On the air side of a vacuum feedthrough, a housing turns four bare thermocouple pins into a socket for an existing push-pull plug and takes a 50 N tug on the cable; 40 a year are needed. From the feedthrough's seat face, its neck, 19 mm across, ends at 30 mm and has two pockets 3.1 mm wide and 1 mm deep at 24 mm, 45° either side of the plug's key; screw heads round the neck reach 11.5 mm, the pins end at 60 mm, and a ceramic disc of 18.9 mm that steadies them lies from 44 to 52 mm. The plug has a 23 mm body that enters 11 mm, a keyway for a 4.5 mm key, and claws that spread to 24.6 mm.

The housing is turned from 316L, 27 mm across and 45 mm long, and reaches from 18 to 63 mm. It clears the screw heads, and its rim stands 3 mm beyond the pins and protects them.

A 19.1 mm socket, 12 mm deep, slides over the neck. Two M3 cross threads take set screws whose tips enter the neck's pockets, so the cable's pull meets solid metal and not friction. The wall there is almost 4 mm, enough to sink a 4 mm screw.

The ceramic disc drops into a 19 mm seat from the front, stops on the 17 mm throat and is held by one M2 set screw.

The plug's bore is 23 mm, 11 mm deep. Its key is milled, 4.5 mm wide, and stands 2 mm into the bore. Plain 1.3 mm fillets at the key's roots would widen it to 8 mm at the bore's wall, and the edges of a 4.5 mm keyway would strike them by about 0.85 mm. So each root is relieved by a 2 mm cutter, plunged 11 mm deep at 10.7 mm from the axis along the key and 2.9 mm to the side of its middle. The keyway's edges then clear the metal by 0.13 mm, the key's flanks keep their full width for 0.7 mm from its tip, and a 1.4 mm wall is left. A groove 2 mm wide and 24.6 mm across, 2 mm under the rim, catches the claws and leaves a 1.2 mm wall.

The part in CadQuery (millimetres):

```python
"""Sensor shell. z = 0 is its foot, 18 mm from the feedthrough's seat face, and z runs toward the plug; the key lies at +X."""

from math import cos, radians, sin
import cadquery as cq

NECK_END = 30
SHELL_AT, SHELL_SOCKET_D, SHELL_THROAT, SHELL_BORE, SHELL_BORE_DEPTH = 18, 19.1, 17, 23, 11
SHELL_CHAMFER = 0.7
SENSOR_SHELL_D = 27
SENSOR_SHELL_L = 45
SENSOR_KEY = 4.5
KEY_ROOT_D, KEY_ROOT_X, KEY_ROOT_Y = 2, 10.7, 2.9  # reliefs at the key's roots, for the edges of the plug's keyway
LATCH_D, LATCH_AT, LATCH_W = 24.6, 2, 2  # groove for the claws of the push-pull thermocouple plug
SHELL_SCREW = 3
FOOT_SCREW_AT = 6
FOOT_SCREW_ANGLES = (-45, 45)
INSERT_SCREW = 2
INSERT_SCREW_ANGLE = 90
INSERT_SEAT = 19
INSERT_T = 8


def radial(angle, z):
    """A workplane on the axis, its z pointing outward."""
    outward = (cos(radians(angle)), sin(radians(angle)), 0)
    return cq.Workplane(cq.Plane(origin=(0, 0, z), xDir=(0, 0, 1), normal=outward))


def shell_screws(length):
    """Thread, angle and height of a shell's set screws: two in the pockets of the feedthrough's neck, one on the insert."""
    return [*[(SHELL_SCREW, a, FOOT_SCREW_AT) for a in FOOT_SCREW_ANGLES],
            (INSERT_SCREW, INSERT_SCREW_ANGLE, length - SHELL_BORE_DEPTH - INSERT_T / 2)]


def plug_room(key, z, depth):
    """A socket's bore round its key, with a relief at each of the key's roots"""
    key_bar = (
        cq.Workplane("XY", origin=(SHELL_THROAT / 2, 0, z))
        .box(SHELL_BORE, key, depth, centered=(False, True, False))
    )
    roots = (
        cq.Workplane("XY", origin=(0, 0, z))
        .pushPoints([(KEY_ROOT_X, KEY_ROOT_Y), (KEY_ROOT_X, -KEY_ROOT_Y)])
        .circle(KEY_ROOT_D / 2)
        .extrude(depth)
    )
    return (
        cq.Workplane("XY", origin=(0, 0, z))
        .circle(SHELL_BORE / 2)
        .extrude(depth)
        .cut(key_bar)
        .union(roots)
    )


d = SENSOR_SHELL_D
length = SENSOR_SHELL_L
key = SENSOR_KEY

room = plug_room(key, length - SHELL_BORE_DEPTH, SHELL_BORE_DEPTH)
groove = (
    cq.Workplane("XY", origin=(0, 0, length - LATCH_AT - LATCH_W))
    .circle(LATCH_D / 2)
    .extrude(LATCH_W)
)

shell = (
    cq.Workplane("XY")
    .circle(d / 2)
    .extrude(length)
    .faces(">Z")
    .edges()
    .chamfer(SHELL_CHAMFER)
    .faces(">Z")
    .workplane()
    .hole(SHELL_THROAT)
    .faces("<Z")
    .workplane()
    .hole(SHELL_SOCKET_D, NECK_END - SHELL_AT)
    .faces(">Z")
    .workplane()
    .hole(INSERT_SEAT, SHELL_BORE_DEPTH + INSERT_T)
    .cut(room)
    .cut(groove)
)
for screw, a, z in shell_screws(length):
    shell = shell.cut(radial(a, z).circle(screw / 2).extrude(d))

result = shell
```
